A device worn on the right hand presses on the palm. This part lies inside its cloth brace and carries the resulting leverage from a plastic bracket outside the cloth to the inside of the wrist. We need 5 a year.

Datum: midway between the bracket's two front holes, on the part's face toward the bracket. x runs to the wrist, z into the hand.
- The bracket has four 3.4 mm holes, at x = 0 and 22, y = ±17. The joint must leave the skin side smooth.
- The heel of the hand needs a flat support up to x = 50.
- The wrist bears at x = 100, y = -6, where the face toward the bracket lies at z = 19 and rises at 18° toward the wrist.
- The wrist pushes there with 100 N, square to that surface and away from the hand. It must not yield.
- Mean pressure on the wrist stays under 75 kPa at that load. The wrist is round across y.

The part is a long lever in a thin space, so I cut it from 3.04 mm 5052-H32 sheet and bend it. Four press-in studs leave the skin side smooth.

Bending is worst at the rear studs. The section there is 46 mm wide less two 3 mm holes: 100 N x 79 mm / 61.6 mm³ = 128 MPa, against 193 at yield. From there the outline can taper to 16 mm, since the lever shrinks toward the wrist.

A single 18° bend after the flat would reach only z = 16 at the wrist. So the strip rises by 27° and turns back by 9°.

A 16 mm strip would cut into the wrist. Two wings, 32 mm long and bent up 30°, make the tail 48 mm wide and cup the arm: 100 N over 48 x 32 mm is 65 kPa. The wings' bends start 2 mm outside the neck's edges, so they stand clear of it. The head also has an 18 x 20 mm window between the studs.

The model, in CadQuery:

```python
"""Palm stay. x = 0 is its front edge, 7 mm before the brief's datum; y and z are the brief's.

STUDS and STAY_FRONT count x from a point 23 mm further forward.
"""

import cadquery as cq

STUD_D = 3
STUDS = [(x, y) for x in (30, 52) for y in (-17, 17)]
STAY_FRONT, STAY_HEAD_L, STAY_W, STAY_T, STAY_CORNER, STAY_BEND_R = 23, 36, 46, 3.04, 5, 4
STAY_FLATS = [(61, -20, 9, 27), (27, -14, 2, -9), (35, -14, 2, 0)]  # each flat: its length, its two edges in y where it ends, the bend that follows
WING_L, WING_W, WING_TURN, WING_RELIEF = 32, 12, 30, 2  # the tail is 48 wide over its wings
STAY_WINDOW_X, STAY_WINDOW_L, STAY_WINDOW_W = 14, 18, 20  # between the studs


def stay_flats():
    """Each flat of the stay, from x = 0 at its start."""
    flats, edges = [], (-STAY_W / 2, STAY_W / 2)
    for k, (length, near, far, _) in enumerate(STAY_FLATS):
        head = [(STAY_HEAD_L, y) for y in edges if k == 0]
        points = [(0, edges[0]), *head[:1], (length, near), (length, far), *head[1:], (0, edges[1])]
        flat = cq.Workplane("XY").polyline(points).close().extrude(STAY_T)
        if head:
            flat = flat.edges("|Z and <X").fillet(STAY_CORNER)
        if k == len(STAY_FLATS) - 1:
            flat = flat.union(
                cq.Workplane("XY")
                .center(length - WING_L / 2, (near + far) / 2)
                .rect(WING_L, far - near + 2 * WING_RELIEF)  # the wings' bends stand clear of the neck
                .extrude(STAY_T)
            )
        flats.append(flat)
        edges = (near, far)
    return flats


def stay_wing():
    """A wing's flat, from x = 0 at its bend."""
    return (
        cq.Workplane("XY")
        .center(WING_W / 2, 0)
        .rect(WING_W, WING_L)
        .extrude(STAY_T)
        .edges("|Z and >X")
        .fillet(STAY_CORNER)
    )


def wing_roots():
    """Where the wings leave the last flat, x outward."""
    length, near, far, _ = STAY_FLATS[-1]
    return [
        cq.Location((length - WING_L / 2, edge, 0), (0, 0, 1), turn)
        for edge, turn in ((near - WING_RELIEF, -90), (far + WING_RELIEF, 90))
    ]


def bend_centre(turn):
    return STAY_T + STAY_BEND_R if turn > 0 else -STAY_BEND_R


def past_bend(start, turn):
    """Where a bend ends that starts at a place and runs along its x."""
    centre = bend_centre(turn)
    return start * cq.Location((0, 0, centre), (0, 1, 0), -turn) * cq.Location((0, 0, -centre))


def stay_places():
    """Where each flat starts."""
    places = [cq.Location()]
    for length, _, _, turn in STAY_FLATS[:-1]:
        places.append(past_bend(places[-1] * cq.Location((length, 0, 0)), turn))
    return places


def stay_bend(start, wide, turn):
    """A bend that starts at a place and runs along its x."""
    section = cq.Plane(start * cq.Location((0, 0, STAY_T / 2), (0, 1, 0), 90))
    axis_x = STAY_T / 2 - bend_centre(turn)
    return (
        cq.Workplane(section)
        .rect(STAY_T, wide)
        .revolve(abs(turn), (axis_x, 0), (axis_x, -turn))
    )


def stay_layer():
    """The stay's flats, bends and wings, before its openings."""
    places = stay_places()
    roots = [places[-1] * root for root in wing_roots()]
    flats = [*zip(stay_flats(), places), *[(stay_wing(), past_bend(root, WING_TURN)) for root in roots]]
    bends = [
        (place * cq.Location((length, (near + far) / 2, 0)), far - near, turn)
        for place, (length, near, far, turn) in zip(places, STAY_FLATS)
        if turn
    ]
    parts = [cq.Workplane(obj=flat.val().moved(place)) for flat, place in flats]
    parts += [stay_bend(*bend) for bend in bends + [(root, WING_L, WING_TURN) for root in roots]]
    layer = parts[0]
    for part in parts[1:]:
        layer = layer.union(part)
    return layer


def stay_window():
    return (
        cq.Workplane("XY")
        .center(STAY_WINDOW_X, 0)
        .rect(STAY_WINDOW_L, STAY_WINDOW_W)
        .extrude(STAY_T)
        .edges("|Z")
        .fillet(STAY_CORNER)
    )


stud_holes = (
    cq.Workplane("XY")
    .pushPoints([(x - STAY_FRONT, y) for x, y in STUDS])
    .circle(STUD_D / 2)
    .extrude(STAY_T)
)

stay = stay_layer().cut(stud_holes).cut(stay_window())

result = stay
```
